This is the red ornament on top of a toy robot's white ABS helmet, and it gives the head its outline. The crown under it fits within an ellipsoid with half axes of 23.6 mm across, 25.7 mm fore and aft and 20.4 mm up, but is flatter: its top ends 19.6 mm above the ellipsoid's centre. Taking the centre of that ellipsoid as datum, a vertical hole of 3.7 mm diameter lies 0.2 mm behind it, open at the crown and, 14.4 mm above the centre, into the hollow head. The toy weighs up to 650 g and will land on its head, and children will pick at the edges. We need 100,000 a year.

An ornament that fingers pick at should leave them no gap, so the underside is cut to the ellipsoid round the crown. That broad seat also spreads a landing on the head and gives cement a large area. As drawn it still leaves a gap, because the crown is flatter than the ellipsoid: the crest stands 0.8 mm clear of the crown's top, and about 0.3 mm clear at the rim halfway along each side, where a fingernail can start. Before it is made, the underside must follow the crown's true surface, 0.1 mm off it for the cement; the middle of the crest then grows from 1 mm to about 1.7 mm.

One round peg, 3.6 mm at its root and slightly tapered, drops into the 3.7 mm hole. It ends 13.9 mm above the centre, in the hollow below the hole, so the crest always seats on the crown and never on the peg. A round peg alone would let it turn, and the seat, though longer than it is wide, hardly lines it up: a turn of 5° moves the front tip 2 mm aside but lifts the crest by only about 0.1 mm. So a nest must hold head and crest straight until the cement has set.

It is moulded in red ABS, which cements well to another ABS part and needs no paint. The outside is a faceted, symmetrical body about 39 mm long at most and 23 mm wide. Over the middle of the crown it is only about 1 mm thick, so the piece adds little height. Left solid, its front would be over 5 mm thick, and a solid peg would stand under the thin middle: in ABS both would sink and mark the facets above them. So the front is hollowed from below to walls of about 2 mm, and a 1.6 mm bore runs from the peg's end up to the seat and leaves the peg a wall of about 1 mm. The hollow takes about a fifth of the seat, but round it a rim at least 2.5 mm wide stays whole for the cement.

The model, in build123d:

```python
"""Crest, as it stands on the toy: Z is up from the floor and the face looks toward -Y. The brief's datum, the centre of the ellipsoid, is at (0, -0.2, 269.1)."""

import math
from functools import cache
from build123d import *

RIB_DRAFT = 0.6
CREST = [(0, 19.3, 289.8), (6, 13.5, 290), (11.4, 14, 284.8), (2.3, 23.6, 279), (7, 20, 282.8), (5.5, -4, 290.6), (9.6, 7, 288.2), (7.6, 0, 289.6), (4.8, -13.5, 288.3), (8, -4, 283), (6.3, -14, 281), (4.6, -17.8, 280), (10, 7, 283), (11.7, 14, 279), (2.5, 23.8, 275.5)]
CREST_SEAT_AT, CREST_SEAT = (0, -0.2, 269.1), (20.4, 25.7, 23.6)
CREST_PEG_D, CREST_PEG_END, CREST_PEG_BORE = 3.6, 283, 1.6
# The hollow of the front, 2 mm inside the facets; all but its first two corners lie below the seat, so that it opens there and draws downward
CREST_ROOM = [(0, 17.8, 287.8), (5.3, 12.8, 288), (9.2, 13.2, 284), (1.6, 21, 280), (5.6, 18.4, 281.7), (7.9, 8, 286.5), (4, 4, 288.2)]


def tan(degrees):
    return math.tan(math.radians(degrees))


def flipped(points):
    return [(-x, *rest) for x, *rest in reversed(points)]


def both(points):
    """A half outline completed by its mirror image."""
    return list(points) + [p for p in flipped(points) if p[0]]


def box(x0, x1, y0, y1):
    return [(x0, y0), (x1, y0), (x1, y1), (x0, y1)]


def turned(profile, on=Plane.XY):
    """The (radius, height) profile revolved about the plane's normal."""
    with BuildPart() as body:
        with BuildSketch(Plane.XZ):
            Polygon(*profile, align=None)
        revolve(axis=Axis.Z)
    return on * body.solid()


def facets(corners, inset=0.0):
    """The faceted body round these corners. With an inset, the room inside it, which is open at any face that looks straight down."""
    with BuildPart() as body:
        ConvexPolyhedron(corners)
    if not inset:
        return body.solid()
    planes = [Plane(f.center(), z_dir=f.normal_at()).offset(1 if f.normal_at().Z < -0.9999 else -inset) for f in body.faces()]
    faces = []
    for plane in planes:
        ring = [plane.from_local_coords(p) for p in box(-500, 500, -500, 500)]
        for other in planes:
            heights = [(p - other.origin).dot(other.z_dir) * (other is not plane) for p in ring]
            steps = zip(ring, ring[1:] + ring[:1], heights, heights[1:] + heights[:1])
            ring = [p for a, b, g, h in steps for p in [a] * (g <= 1e-7) + ([a + (b - a) * (g / (g - h))] if min(g, h) < -1e-7 < 1e-7 < max(g, h) else [])]
        if len(ring) > 2:
            faces.append(Face(Wire.make_polygon(ring)))
    return Solid(Shell(faces))


def ellipsoid(x, y, z):
    return Solid.make_sphere(1).transform_geometry(Matrix([[x, 0, 0, 0], [0, y, 0, 0], [0, 0, z, 0], [0, 0, 0, 1]]))


def dowel(at, d=2.4, length=3.0):
    tip = d / 2 - length * tan(RIB_DRAFT)
    return turned([(0, -length), (tip - 0.3, -length), (tip, 0.3 - length), (d / 2, 0), (d / 2, 0.5), (0, 0.5)], Plane.XY * Pos(*at))


def crest_seat(lift=0.0):
    """Cutter of the crest's underside: the ellipsoid round the crown, larger by the lift."""
    return Pos(*CREST_SEAT_AT) * Rot(Y=90) * ellipsoid(*(r + lift for r in CREST_SEAT))


@cache
def make_crest():
    seat, r = CREST_SEAT_AT[2] + CREST_SEAT[0], CREST_PEG_BORE / 2
    with BuildPart() as crest:
        add(facets(both([(x, -y, z) for x, y, z in CREST])))
        add(crest_seat(), mode=Mode.SUBTRACT)
        add(facets(both([(x, -y, z) for x, y, z in CREST_ROOM])), mode=Mode.SUBTRACT)
        add(Pos(0, 0, CREST_PEG_END + 6.3) * dowel((0, 0), CREST_PEG_D, 6.3))
        add(turned([(0, CREST_PEG_END - 1), (r, CREST_PEG_END - 1), (r, CREST_PEG_END), (r - (seat - CREST_PEG_END) * tan(RIB_DRAFT), seat), (0, seat)]), mode=Mode.SUBTRACT)
    return crest.part


result = make_crest()
```
